Dust on a code disc stops a closed-loop motor, so its encoder needs a cover that a dealer can take off. Stations run rearward from the rear bell's back face, in mm; −X is the cable side.

- Bell: spigot 84.95, 6 high, with an O-ring; three posts end at 6 and take M3 × 25 screws at radius 37.5, at 0°, 120° and 240°.
- Circuit board: 78 across, from 6 to 7.6, cut away to 5.5 radius round each post.
- Code disc: 50.8 across, at 11.2, turning at 1,000 rpm. Shaft end at 20.
- Lead plug: at radius 33, 215°, up to 15.6; its wires bow up to 21.5 and must never touch the disc.
- Cable gland: M12 × 1.5, thread 7 long, on −X at station 13.5, 17 across flats.
- 85 °C, IP54.
- 5,000 a year.

A shell with walls of about 3 mm and several inside features suits pressure die casting in A380 at this volume. The mouth is bored to 85 mm, the rim and the columns' ends are faced with it, and the gland boss is faced and tapped.

The cover reaches station 28, so its roof starts at 25 mm, clear of shaft and wires. Three columns, tied to the wall, rest on the bell's posts. The rim therefore stands 0.2 mm off the bell, and the O-ring alone seals the joint. The screw holes are cored, with sinks 5 mm deep that hide the heads and seat a sealing ring.

A curved fence at radius 27.5 runs from 145° to 225°, between plug and disc. It hangs from the roof down to station 10, just past the disc, and clears the disc's edge by 1.2 mm.

The gland gets a flat boss 27 to 28 mm wide, with its face 48.5 mm from the axis. Two 6 mm notches in the rim take a screwdriver, because the O-ring holds the cover on.

The part in build123d (millimetres):

```python
"""Encoder cover."""

import math
from build123d import *

FRAME = 110
COVER_L = 28
COVER_STOCK = 0.5
DRAFT, CORE_DRAFT = 1.2, 2.5
LEAD_IN = 0.5
SPIGOT_L = 6
COVER_REGISTER = 85
SMALL_HOLE = 3.4
COVER_D, COVER_WALL, COVER_EDGE, COVER_GAP = 90, 3, 1.5, 0.2
BOSS_W, BOSS_FACE = 27, 48.5
GLAND_AT = 13.5
GLAND_D = 12
COVER_SCREW_R = 37.5
COLUMN_D = 9
COVER_SINK_D = 6.4
COVER_SINK = 5
PRY_W, PRY_H, PRY_R = 6, 1.7, 43.5  # two notches in the rim take a screwdriver
FENCE_R, FENCE_T, FENCE_FOOT, FENCE_FROM, FENCE_ARC = 27.5, 1.6, 10, 145, 80  # a wall between the lead and the code disc
UP = (Align.CENTER, Align.CENTER, Align.MIN)


def lean(depth, angle=CORE_DRAFT):
    return depth * math.tan(math.radians(angle))


def polar(radius, angle):
    return turned((radius, 0), angle)


def turned(point, angle):
    """A point, with its corner radius if it has one, turned about the axis."""
    c, s = math.cos(math.radians(angle)), math.sin(math.radians(angle))
    return (point[0] * c - point[1] * s, point[0] * s + point[1] * c, *point[2:])


COVER_SCREWS = [polar(COVER_SCREW_R, 120 * k) for k in range(3)]


def outline(corners, plane=Plane.XY):
    """A face through corners (x, y) or (x, y, radius)."""
    with BuildSketch(plane) as face:
        Polygon(*[c[:2] for c in corners], align=None)
        for x, y, radius in (c for c in corners if len(c) == 3):
            fillet(face.vertices().sort_by_distance((x, y, 0))[0], radius)
    return face.sketch


def section(corners):
    """A half section (radius, z), to revolve about Z."""
    return outline(corners, Plane.XZ)


def pry_notches():
    with BuildPart() as notches:
        with BuildSketch(Plane.XY.offset(-1)):
            with PolarLocations(PRY_R + PRY_W / 2 - 0.3, 2, 90):
                RectangleRounded(PRY_W, PRY_W + 0.6, 1)
        extrude(amount=PRY_H + 1, taper=6)
    return notches.part


def cover_casting():
    outer, inner, mouth, roof = COVER_D / 2, COVER_REGISTER / 2 - COVER_STOCK, COVER_GAP - COVER_STOCK, COVER_L - COVER_WALL
    boss, foot = BOSS_FACE + COVER_STOCK + lean(COVER_L, DRAFT), SPIGOT_L - COVER_STOCK
    with BuildPart() as room:
        revolve(section([(0, mouth), (inner, mouth), (inner - lean(roof, 1.9), roof, 1.5), (0, roof)]), Axis.Z)
        with BuildSketch(Plane.XY.offset(foot)):  # the screw columns, each tied to the wall
            with PolarLocations(COVER_SCREW_R + COLUMN_D / 2, len(COVER_SCREWS)):
                SlotCenterToCenter(COLUMN_D, COLUMN_D)
        extrude(amount=roof - foot, taper=-2.2, mode=Mode.SUBTRACT)
        with BuildSketch(Plane.XY.offset(FENCE_FOOT)):
            with BuildLine(mode=Mode.PRIVATE) as fence:
                CenterArc((0, 0), FENCE_R, FENCE_FROM, FENCE_ARC)
            SlotArc(fence.edge(), FENCE_T)
        extrude(amount=roof - FENCE_FOOT, taper=-2.5, mode=Mode.SUBTRACT)
    with BuildPart() as cover:
        revolve(section([(0, mouth), (outer, mouth), (outer - lean(COVER_L, DRAFT), COVER_L, COVER_EDGE), (0, COVER_L)]), Axis.Z)
        half = BOSS_W / 2 + lean(COVER_L, DRAFT)
        extrude(outline([(-boss, -half, 1), (-inner + 5, -half), (-inner + 5, half), (-boss, half, 1)], Plane.XY.offset(mouth)), amount=COVER_L - mouth, dir=(0, 0, 1), taper=DRAFT)
        add([room.part, pry_notches()], mode=Mode.SUBTRACT)
        with Locations(*[(x, y, foot) for x, y in COVER_SCREWS]):
            Cone(SMALL_HOLE / 2 + lean(COVER_L - COVER_SINK - foot, 2), SMALL_HOLE / 2, COVER_L - COVER_SINK - foot, align=UP, mode=Mode.SUBTRACT)
        with Locations(*[(x, y, COVER_L - COVER_SINK) for x, y in COVER_SCREWS]):
            Cone(COVER_SINK_D / 2, COVER_SINK_D / 2 + lean(COVER_SINK, 4.3), COVER_SINK, align=UP, mode=Mode.SUBTRACT)
    return cover.part


def cover_mouth():
    return [(COVER_REGISTER / 2 + LEAD_IN, COVER_GAP), (COVER_REGISTER / 2, COVER_GAP + 2 * LEAD_IN), (COVER_REGISTER / 2, SPIGOT_L)]


side = Plane((-BOSS_FACE, 0, GLAND_AT), x_dir=(0, 0, 1), z_dir=(-1, 0, 0))
with BuildPart() as cover:
    add(cover_casting())
    revolve(section([(0, -1), (FRAME, -1), (FRAME, COVER_GAP), *cover_mouth(), (0, SPIGOT_L)]), Axis.Z, mode=Mode.SUBTRACT)
    split(bisect_by=side, keep=Keep.BOTTOM)
    with Locations(side):
        Hole(GLAND_D / 2, BOSS_FACE - COVER_SCREW_R)

result = cover.part
```
